This lid closes the gear case in a robot vacuum's right wheel arm and carries the arm's outboard pivot. Measure from the pivot along the arm, and from the case's joint face. With the wheel raised, the arm slopes down to it by 4.2 degrees; heights above the pivot are plumb. The case's rim is a belt round radii of 14, 16.4 and 18.4 mm at 0, 16.5 and 54.5 mm. Gear pins of 2 mm stand at 16.5 and 34.5 mm and end 0.8 mm inboard and 0.6 mm outboard; their gears end 5.8 and 0.5 mm inboard. The wheel's 8 mm journal, at 54.5 mm, ends 2 mm outboard. Pilot holes lie at (26, ±17.4) and (73.4, 0). The housing's 8.3 mm pivot bore runs from 4.5 to 6.6 mm outboard. A spring, 29.5 mm above the pivot and 8.9 mm inboard, pulls aft with 12.5 N for years. A slot in the housing's roof, 20 to 22 mm above the pivot, ends the 28 degree swing with up to 285 N. When the wheel hangs, the lid must press the plunger of a drop switch aft by 1.5 mm; it lies 23.4 to 26.4 mm above the pivot and 0.3 to 2.3 mm outboard, and its free tip 17.1 mm aft of the pivot. Yearly need: 40,000.

The spring never lets go, so creep decides the material: nylon with 30% glass, moulded with all its seats in one piece.

An upright lug, 8 mm wide, carries a 3.6 mm peg for the spring. The hook pulls 6.5 mm from the peg's root, which gives 81 N mm and 18 MPa. A barb stands out 1 mm at the peg's tip and keeps the hook on; a slide in the mould, drawn forward, frees it. The lug also presses the drop switch, and is the stop. If it left the plate 8 mm wide and 1.8 mm thick, 285 N and the spring would bend it there at the raised end with about 115 MPa, near this nylon's limit. When the wheel hangs, the lug leans, and the roof's edge meets it 27 mm from the pivot, 13 mm beyond the plate: there 285 N gives 3,700 N mm, and about 190 MPa would break it. A rib on its outboard face, 8 mm wide and 1.8 mm thick, would still leave 95 MPa. So the lug stands on a foot 12 mm wide and 3.6 mm thick, which runs from the shoulder to 18 mm above the pivot and brings the two stresses at the plate's edge down to about 25 and 43 MPa. The highest is then just above the foot, where the lug is 8 mm wide and 4.2 mm thick: when the wheel hangs, 285 N acts 9 mm from there and gives 2,570 N mm and 57 MPa, still to be tested. The foot's corners swing 1 mm under the roof, and its face lies 0.6 mm inboard of the shoulder's, clear of the housing's wall.

Two bosses grip the pins and keep the gears in place. A blind 8.2 mm bore takes the journal, with 0.6 mm left beyond its end. An 8 mm trunnion forms the pivot, and the 12 mm shoulder behind it limits the outboard play to 0.3 mm. A 0.4 mm lip laps into the case and helps to hold the grease.

The part in CadQuery (millimetres):

```python
"""Right arm lid. The origin lies on the pivot, 15.6 mm inboard of the joint face; x runs along the arm to the wheel, z outboard.
In the result up is -y; before it is mirrored, up is +y."""

from math import acos, asin, cos, degrees, pi, sin
import cadquery as cq

DRAFT = 1.0
RIB_DRAFT = 0.6
SMALL_BOSS = 4.6
SMALL_CLEAR = 2.4
STAGE_1, STAGE_2, STAGE_3 = (0.5, 12, 54), (0.6, 12, 48), (0.8, 12, 38)
PIN_D = 2
GRIP = 0.99
GATE_ROOM = 0.6
JOURNAL_L = 2
CASE_WALL = 1.8
LAYER_1 = 2.6
LAYER_2 = 6.1


def centres(stage):
    return stage[0] * (stage[1] + stage[2]) / 2


TYRE_R = 35
ARM_Y = 126.5
PIVOT_Z = 39
ARM_DEPTH = 15.6
LUG_R = 29.5
LUG_W = 8
PIN_1 = centres(STAGE_1)
PIN_2 = PIN_1 + centres(STAGE_2)
ARM_L = PIN_2 + centres(STAGE_3)
ARM_TILT = asin((PIVOT_Z - TYRE_R) / ARM_L)
ARM_HULL = [(0, 12.2), (PIN_1, 14.6), (ARM_L, 16.6)]
ARM_EARS = [(26, 17.4), (26, -17.4), (ARM_L + 18.9, 0)]
TRUNNION_D = 8
TUB_Y1 = 148.7
WHEEL_SPRING_Y = 133.2
SPRING_PEG_D = 3.6
PEG_ROOT_Z, PEG_TIP_Z = ARM_DEPTH - 2.4, WHEEL_SPRING_Y - ARM_Y - 3
BARB_D, BARB_T, BARB_REACH = 3, 1.6, 2.8  # a barb keeps the hook on the arm's peg


def level(z, turn=0):
    return cq.Workplane("XY", origin=(0, 0, z)).transformed(rotate=(0, 0, turn))


def hull(z, circles, grow=0):
    """A belt drawn round three circles (x, radius) that stand in a row."""
    circles = [(x, r + grow) for x, r in circles]
    t0, t1 = [acos((a[1] - b[1]) / (b[0] - a[0])) for a, b in zip(circles, circles[1:])]
    on = lambda k, t: (circles[k][0] + circles[k][1] * cos(t), circles[k][1] * sin(t))
    return (
        level(z)
        .moveTo(*on(0, t0))
        .threePointArc(on(0, pi), on(0, -t0))
        .lineTo(*on(1, -t0))
        .threePointArc(on(1, -(t0 + t1) / 2), on(1, -t1))
        .lineTo(*on(2, -t1))
        .threePointArc(on(2, 0), on(2, t1))
        .lineTo(*on(1, t1))
        .threePointArc(on(1, (t0 + t1) / 2), on(1, t0))
        .close()
    )


def gear_lid(circles, depth, ears, pins):
    """A gear case's lid, with a lip that laps into the case. pins: place, the foot of the boss, and the end of the pin's hole."""
    lip = hull(depth, circles, -0.1).extrude(-0.4).cut(hull(depth, circles, -1.1).extrude(-0.4))
    lid = (
        hull(depth, circles, CASE_WALL).extrude(CASE_WALL)
        .union(level(depth).pushPoints(ears).circle((SMALL_BOSS + 0.4) / 2).extrude(CASE_WALL))
        .union(lip)
        .cut(level(depth).pushPoints(ears).circle(SMALL_CLEAR / 2).extrude(CASE_WALL))
    )
    for x, foot, end in pins:
        lid = lid.union(level(depth).moveTo(x, 0).circle(2.2).extrude(foot - depth, taper=RIB_DRAFT))
        lid = lid.cut(level(foot).moveTo(x, 0).circle(GRIP * PIN_D / 2).extrude(end - foot))
    return lid


def make_left_arm_lid():
    top = ARM_DEPTH + CASE_WALL
    upright = degrees(ARM_TILT)
    lug_end = LUG_R + 3.5

    lid = gear_lid(ARM_HULL, ARM_DEPTH, ARM_EARS, [(PIN_1, LAYER_1 + 7.3, 15.2), (PIN_2, LAYER_2 + 9.1, 16.45)])

    lug = (
        level(ARM_DEPTH, upright).moveTo(0, (10 + lug_end) / 2).rect(LUG_W, lug_end - 10).extrude(CASE_WALL)
    )
    # the lug's foot takes the stop's load, and swings under the housing's roof
    foot = level(ARM_DEPTH, upright).moveTo(0, 11).rect(12, 14).extrude(2 * CASE_WALL, taper=RIB_DRAFT)
    pad = (
        level(ARM_DEPTH, upright)
        .moveTo(0, (15.2 + lug_end) / 2)
        .rect(LUG_W, lug_end - 15.2)
        .extrude(PEG_ROOT_Z - ARM_DEPTH)
    )
    peg = (
        level(PEG_ROOT_Z, upright)
        .moveTo(0, LUG_R)
        .circle(SPRING_PEG_D / 2)
        .extrude(PEG_TIP_Z - PEG_ROOT_Z, taper=RIB_DRAFT)
    )
    barb = (
        level(PEG_TIP_Z + BARB_T, upright)
        .moveTo(BARB_D / 2 - BARB_REACH, LUG_R)
        .circle(BARB_D / 2)
        .extrude(-BARB_T, taper=RIB_DRAFT)
    )
    lid = lid.union(lug).union(foot).union(pad).union(peg).union(barb)

    return (
        lid
        .union(level(top).circle(6).extrude(2.4))  # it stops the arm outboard
        .union(level(top + 2.4).circle(TRUNNION_D / 2).extrude(TUB_Y1 - ARM_Y + 0.1 - top - 2.4))
        .cut(level(ARM_DEPTH).circle(2.2).extrude(CASE_WALL + 3.2, taper=DRAFT))
        .union(level(top).moveTo(ARM_L, 0).circle(6.2).extrude(1.9))
        .cut(level(ARM_DEPTH).moveTo(ARM_L, 0).circle(4.1).extrude(JOURNAL_L + GATE_ROOM))
    )


shape = make_left_arm_lid()

result = shape.mirror("XZ")
```
